In this arm the claw is kept at a constant angle by two parallelograms, and this plate joins them at the elbow. It turns on a 4 mm brass tube, which is the datum. Angles rise from the rear horizontal.

Two M3 pivots carry the levelling rods: one 21 mm out at 123°, the other 40 mm out at 29°. Both rods run on the plate's far side, each against a 0.5 mm washer. Take the far side as z = 0, positive toward the forearm.

The plate sits in the main arm's fork, whose thrust face is at z = −0.1 and whose floor is 19 mm from the tube. The forearm's hub, radius 5.5 mm, ends at z = 4, and the forearm itself begins at z = 8.6. The forearm's tail carries a screw head 35 mm from the tube that stands out to z = 6.2 and sweeps past the 29° pivot. That pivot's own head is 2.4 mm high and lies on the forearm's side.

The rods pull up to about 2 N. 150 arms a year, one plate each.

The rods need a true, flat side, so the far face is one plane, and the PLA print lies on it.

The forearm's side sets the thickness. At the hub the plate is 4 mm, because the forearm's hub ends there. At the rear corner it is also 4 mm: a plate 8 mm thick would leave 0.6 mm to the forearm and no room for a 2.4 mm screw head. At 4 mm, that head passes the one on the tail, since their crowned tops run on circles 5 mm apart.

The front corner is clear of the hub, so there it is 8 mm thick and gives its screw a longer bore. A ramp joins the two levels. A rib along the top edge slopes from 8 to 4 mm toward the rear corner and stiffens the thin part.

The outline is a triangle with hollow lower sides. The hub is reamed to 4.03 mm for the tube, and the two corners are drilled to 3.1 mm.

The model, in FreeCAD:

```python
"""Elbow plate. The elbow is at the origin; z = 0 is the flat far face."""

import math
import FreeCAD as App
import Part
from FreeCAD import Vector

FRONT_L, FRONT_ANGLE = 21, 123  # levelling pivots over elbow and wrist
REAR_L, REAR_ANGLE = 40, 29  # levelling pivots behind elbow and shoulder
PIVOT_HOLE = 3.1
LEAD_IN = 0.4  # chamfer at the mouths of the bores
TUBE_HOLE = 4.03
PLATE_T, PLATE_THIN = 8, 4  # elbow plate: at its front corner, and at its hub and rear corner
PLATE_HUB_R = 6.5
PLATE_FRONT_R, PLATE_REAR_R = 6, 5.2
PLATE_WAIST, PLATE_ARCH = Vector(-8.8, 7.5, 0), Vector(19, 11.7, 0)
RAMP_X, RAMP_ANGLE, RAMP_W = -10.6, 60, 3.2
PLATE_RIB_Y, PLATE_RIB_FROM, PLATE_RIB_END = 21, 4, 30


def polar(length, angle, start=Vector(0, 0, 0)):
    return start + Vector(length * math.cos(math.radians(angle)), length * math.sin(math.radians(angle)), 0)


PLATE_FRONT, PLATE_REAR = polar(FRONT_L, FRONT_ANGLE), polar(REAR_L, REAR_ANGLE)


def bore(d, length):
    """A through hole from z = 0 up, with a lead-in at both ends."""
    r = d / 2
    lower = Part.makeCone(r + LEAD_IN, r, LEAD_IN)
    middle = Part.makeCylinder(r, length - 2 * LEAD_IN, Vector(0, 0, LEAD_IN))
    upper = Part.makeCone(r, r + LEAD_IN, LEAD_IN, Vector(0, 0, length - LEAD_IN))
    return lower.multiFuse([middle, upper])


def across(points, y, length):
    """A profile in (x, z), drawn at y and extruded toward +y."""
    corners = [Vector(x, y, z) for x, z in points]
    return Part.Face(Part.makePolygon(corners + corners[:1])).extrude(Vector(0, length, 0))


front = [polar(PLATE_FRONT_R, a, PLATE_FRONT) for a in (90, 165, 240)]
rear = [polar(PLATE_REAR_R, a, PLATE_REAR) for a in (-90, 0, 90)]
hub = [polar(PLATE_HUB_R, a) for a in (185, 270, -15)]

# Behind a ramp the plate is thin, so that the forearm's hub has room and the screw heads of tail and rear corner pass each other
plate = across(
    [(-REAR_L, 0), (2 * REAR_L, 0), (2 * REAR_L, PLATE_THIN), (RAMP_W, PLATE_THIN), (0, PLATE_T), (-REAR_L, PLATE_T)],
    -2 * REAR_L,
    4 * REAR_L,
)
plate.Placement = App.Placement(Vector(RAMP_X, 0, 0), App.Rotation(Vector(0, 0, 1), RAMP_ANGLE - 90))

# A rib along the top edge runs out toward the rear corner
rib = across(
    [(0, 0), (PLATE_RIB_END, 0), (PLATE_RIB_END, PLATE_THIN), (PLATE_RIB_FROM, PLATE_T), (0, PLATE_T)],
    PLATE_RIB_Y,
    FRONT_L,
)
plate = plate.fuse(rib).removeSplitter()

outline = Part.Wire([
    Part.Arc(*front).toShape(),
    Part.Arc(front[-1], PLATE_WAIST, hub[0]).toShape(),
    Part.Arc(*hub).toShape(),
    Part.Arc(hub[-1], PLATE_ARCH, rear[0]).toShape(),
    Part.Arc(*rear).toShape(),
    Part.LineSegment(rear[-1], front[0]).toShape(),
])
plate = plate.common(Part.Face(outline).extrude(Vector(0, 0, PLATE_T)))

plate = plate.cut(bore(TUBE_HOLE, PLATE_THIN))
for centre, thickness in ((PLATE_FRONT, PLATE_T), (PLATE_REAR, PLATE_THIN)):
    plate = plate.cut(bore(PIVOT_HOLE, thickness).translated(centre))

result = plate.removeSplitter()
Part.show(result)
```
